On each shoulder of a toy robot a lamp shines through a red translucent cover. These covers stick out, so they often hit the floor first.

Take the middle of the cover's lower rim as datum, with z outward.
- The base under it ends at z = 0 in an oval rim, 53 × 45 mm outside and about 1.8 mm thick.
- That rim has six notches, 60° apart, two of them on the short axis. Each is 9 mm wide at its bottom, 2.4 mm deep, and widens upward.
- A 5 mm lamp stands in the middle, with its tip 0.6 mm above the rim. The light should spread over the whole cover and not show as one bright spot.
- The toy weighs 390 g and falls 0.9 m on a hard floor. The cover must not break into sharp pieces.
- It must not turn or slip on its base.
- 400,000 a year, two for each toy.

A fall brings 0.39 × 9.81 × 0.9 = 3.4 J, and this cover may take it alone. Clear styrene plastics are cheaper but crack into sharp pieces, so I use polycarbonate, tinted red and moulded in a polished cavity.

The cover is an oval cap, 53 × 45 mm to match the base's rim and 18 mm high. Its wall is about 1.5 mm thick between the rings. Eight raised rings run round the outside; each acts as a small lens and scatters the light of the one lamp. Short cuts break six of them up further. The inside stays smooth, which keeps the core simple.

Six tongues reach 2.3 mm down into the base's notches, with 0.1 mm of play at their sides. They place the cover and stop it from turning, while cement holds it down. They taper with the notches, so the cover finds its seat by itself. The drop is still to be tested.

The model, in FreeCAD:

```python
"""Dome. Its rim lies on z = 0; rings scatter the lamp's light."""

import math
import FreeCAD as App
import Part
from FreeCAD import Vector

THIN_WALL = 1.5
DOME_LONG, DOME_WIDE, DOME_HIGH, DOME_RINGS = 53, 45, 18, 8
BASE_NOTCHES, NOTCH_WIDE, NOTCH_DEEP = 6, 9, 2.4  # the dome's tongues lie in them


def sin(angle):
    return math.sin(math.radians(angle))


def cos(angle):
    return math.cos(math.radians(angle))


def rod(start, end, d):
    """A round bar, d across, between two points of the plane y = 0."""
    way = end - start
    bar = Part.makeCylinder(d / 2, way.Length)
    tilt = math.degrees(math.atan2(way.x, way.z))
    bar.Placement = App.Placement(start, App.Rotation(Vector(0, 1, 0), tilt))
    return bar


def oval_cone(z0, z1, inset0, inset1):
    """Between two ovals that lie inset within the dome's rim."""
    rims = [Part.Wire([Part.Ellipse(Vector(0, 0, z), DOME_LONG / 2 - i, DOME_WIDE / 2 - i).toShape()])
            for z, i in ((z0, inset0), (z1, inset1))]
    return Part.makeLoft(rims, True, True)


def base_notches(play=0.0):
    """Notches in the base's rim, about the dome's rim, z = 0."""
    half = NOTCH_WIDE / 2 - play
    top, bottom = 0.6, play - NOTCH_DEEP
    outline = Part.makePolygon([
        Vector(half + 1.7, 12, top),
        Vector(half, 12, bottom),
        Vector(-half, 12, bottom),
        Vector(-half - 1.7, 12, top),
        Vector(half + 1.7, 12, top),
    ])
    notch = Part.Face(outline).extrude(Vector(0, 30 - 12, 0))
    return [notch.rotated(Vector(), Vector(0, 0, 1), 360 * k / BASE_NOTCHES) for k in range(BASE_NOTCHES)]


def beads(points, rise):
    """Arcs from point to point, each raised in its middle."""
    arcs = []
    for a, b in zip(points, points[1:]):
        way = (b - a).normalize()
        middle = (a + b) * 0.5 + Vector(-way.z, 0, way.x) * rise
        arcs.append(Part.Arc(a, middle, b).toShape())
    return arcs


r, start, wall = DOME_LONG / 2, 10, THIN_WALL
spots = [start + (90 - start) * k / (DOME_RINGS + 0.5) for k in range(DOME_RINGS + 1)]


def on(angle, inset):
    return Vector((r - inset) * cos(angle) / cos(start), 0,
                  (DOME_HIGH - inset) * (sin(angle) - sin(start)) / (1 - sin(start)))


outer_end, inner_end = on(spots[-1], 0), on(spots[-1], wall)
edges = beads([on(a, 0) for a in spots], -0.4)
crown = [outer_end, Vector(0, 0, outer_end.z), Vector(0, 0, inner_end.z), inner_end]
edges += [Part.LineSegment(a, b).toShape() for a, b in zip(crown, crown[1:])]
inside = Part.BSplineCurve()
inside.interpolate([on(a, wall + 0.2 * cos(a)) for a in spots[:-1]] + [inner_end])
edges.append(inside.toShape())
edges.append(Part.LineSegment(on(start, wall + 0.2 * cos(start)), on(start, 0)).toShape())
round_dome = Part.Face(Part.Wire(edges)).revolve(Vector(), Vector(0, 0, 1), 360)

for k in range(1, DOME_RINGS - 1):  # breaks in the rings
    cut, count = rod(on(spots[k], -0.75), on(spots[k + 1], -0.75), 1.2), DOME_RINGS - k
    round_dome = round_dome.cut([cut.rotated(Vector(), Vector(0, 0, 1), 360 * (n + k / 2) / count + 9)
                                 for n in range(count)])

squeeze = App.Matrix()
squeeze.A22 = DOME_WIDE / DOME_LONG
dome = round_dome.transformGeometry(squeeze)

skirt = oval_cone(-NOTCH_DEEP, 0, 0.4, 0.1).cut(oval_cone(-NOTCH_DEEP - 1, 1, 1.32, 1.4))
tongues = [skirt.common(notch) for notch in base_notches(0.1)]

result = dome.fuse(tongues)
Part.show(result)
```
